A short mast at a boat's stern lifts antennas and a camera clear of the deck and hides their cables. It stands on a stainless flange ring, 190 mm across with an 80 mm bore. A stainless shelf 1,145 mm higher carries a satellite dome and a camera, about 17 kg with the shelf, centred 300 mm aft. Up to six 5 mm cables run down inside. They enter from aft at 1,090 and 925 mm for dome and camera, from ahead at 946 for a weather unit, and from the port quarter at 421 for a stop button. The last two pass bushings for a 16 mm hole, the others 12 mm grommets. The weather unit's entry also takes a stick antenna's cable, and a whip antenna's comes down through the shelf into the tube's open top. One more entry to starboard is kept for later. Motion at sea is taken as 3 g sideways. 24 boats a year.

Shelf and flange are stainless and welded on, so the mast is a 316 tube, sawn to 1,145 mm and drilled.

I take 100 by 3 mm. At 3 g the 17 kg on top pull sideways with 0.5 kN, which makes 0.57 kN·m at the foot. The tube's own 8.4 kg add 0.14, so it is 0.71 kN·m in all. The tube's section modulus is 21,500 mm³, so the stress is 33 MPa. That leaves plenty for the weld, for fatigue and for someone holding on to it. The 94 mm bore takes all the cables with room to pull one through later.

The holes lie close to the units they serve, so little cable lies in the open: two of 12 mm aft, and two of 16 mm for the weather unit and the stop button. They pierce one wall only. The spare entry is a 20 mm hole to starboard at 821 mm, closed by a plug until it is used.

The part in CadQuery (millimetres):

```python
"""Stern mast. It is drawn from its foot on the flange, at z = 0, with x ahead and y to port; the heights below count from the boat's keel, where the foot lies at 1279.
The leads enter through two holes aft, one ahead and one on the port quarter; a spare way to starboard is plugged."""

import math

import cadquery as cq

STERN_MAST_D = 100
STERN_MAST_WALL = 3
SHELF_Z = 2424
PEDESTAL_TOP_Z = 1255
MAST_FLANGE_T = 12
CAMERA_H = 255
WEATHER_Z = 2225
PAD_WAY_D = 16
BLANK_Z, BLANK_HOLE_D = 2100, 20
STOP_Z = 1700
STOP_TURN = 135
LEAD_WAY_D = 12
STERN_MAST_Z = PEDESTAL_TOP_Z + 2 * MAST_FLANGE_T


def radial(z, angle, radius):
    """A place on a round piece's side, with its z pointing outward."""
    x, y = math.cos(math.radians(angle)), math.sin(math.radians(angle))
    return cq.Plane(origin=(radius * x, radius * y, z), xDir=(0, 0, -1), normal=(x, y, 0))


def tube(outside, wall, length):
    return cq.Workplane("XY").circle(outside / 2).circle(outside / 2 - wall).extrude(length)


DOME_LEAD_Z = SHELF_Z - 55
CAMERA_LEAD_Z = SHELF_Z - CAMERA_H + 35
MAST_WAYS = [(PAD_WAY_D, 0, WEATHER_Z), (LEAD_WAY_D, 180, DOME_LEAD_Z), (LEAD_WAY_D, 180, CAMERA_LEAD_Z), (PAD_WAY_D, STOP_TURN, STOP_Z), (BLANK_HOLE_D, -90, BLANK_Z)]  # diameter, bearing, height

mast = tube(STERN_MAST_D, STERN_MAST_WALL, SHELF_Z - STERN_MAST_Z)
for diameter, turn, z in MAST_WAYS:
    way = cq.Workplane(radial(z - STERN_MAST_Z, turn, 0)).circle(diameter / 2).extrude(STERN_MAST_D)
    mast = mast.cut(way)

result = mast
```
